- Sits on the rear end of a hollow motor shaft and holds two things: an encoder ring outside and a small bearing inside.
- Datum: z along the shaft, whose end is at z = 44.3.
- Shaft: 24.04 outside, 19 bore. The last 3 mm are free for this part; a circlip lies just below z = 41.1.
- Bearing: 17 x 23 x 4, from z = 44.9. Its inner ring sits on a tube that stands still.
- Encoder ring: 49 outside, bore 28.1, 2 thick, glued on from z = 44.3.
- The bearing is pressed in first; then the part is pressed onto the shaft, and that force must not pass through the bearing.
- Up to 2525 rpm. 150 a year.

One turned piece keeps encoder, bearing and shaft on the same axis. It is C45, because it must grip the shaft over only 3 mm. The bore is 24 mm, 0.04 mm tight.

The foot is 30 mm across and the upper part 28 mm. The 1 mm step between them does two jobs: a hollow ram presses there, past the bearing, and the encoder ring later sits on it at z = 44.3.

Inside, a 0.6 mm lip separates the shaft's end from the bearing. It opens to 20.5 mm, so it supports only the outer ring and clears the inner one. The bearing seat is 22.99 mm, just 0.01 mm tight, because thin rings lose their play quickly. The part starts at z = 41.3, just clear of the circlip's groove, and is 7.6 mm long.

The model, in CadQuery:

```python
"""Large ring carrier."""

import cadquery as cq

SNUG = 0.01
BEARINGS = {6805: (25, 28.8, 37, 7), 6703: (17, 19, 23, 4)}  # bore, inner ring, outside, width
LARGE = dict(
    bearing=6805, ledge=26, cover_t=6,
    shaft_bore=19, tube_bearing=6703, carrier=28, brake=(60, 50, 3), clip=(22.9, 1.2))
BRAKE_LIFT = 2
BRAKE_SPRING = 0.8
BRAKE_COLLAR = 2
CARRIER_GRIP = 3
CARRIER_LIP = 0.6
CHAMFER = 0.3


def cover_top(m):
    return m["ledge"] + m["cover_t"]


def collar_z(m):
    """The shaft's shoulder for the brake's collar."""
    return cover_top(m) + BRAKE_LIFT + m["brake"][2] + BRAKE_SPRING


def ring_z(m):
    """Where the encoder's carrier begins, over the collar's circlip."""
    return collar_z(m) + BRAKE_COLLAR + m["clip"][1] + 0.3


def tube_bearing_z(m):
    return ring_z(m) + CARRIER_GRIP + CARRIER_LIP


m = LARGE

_, _, outside, width = BEARINGS[m["tube_bearing"]]
shaft, lip, seat = (BEARINGS[m["bearing"]][0] - 1) / 2, m["shaft_bore"] / 2 + 0.75, (outside - SNUG) / 2
low, stop, floor = ring_z(m), ring_z(m) + CARRIER_GRIP, tube_bearing_z(m)
outer, top = m["carrier"] / 2, floor + width

result = (
    cq.Workplane("XZ")
    .polyline([
        (shaft, low + CHAMFER), (shaft + CHAMFER, low),
        (outer + 1, low), (outer + 1, stop), (outer, stop),
        (outer, top - CHAMFER), (outer - CHAMFER, top),
        (seat + CHAMFER, top), (seat, top - CHAMFER),
        (seat, floor), (lip, floor), (lip, stop), (shaft, stop),
    ])
    .close()
    .revolve(360, (0, 0, 0), (0, 1, 0))
)
```
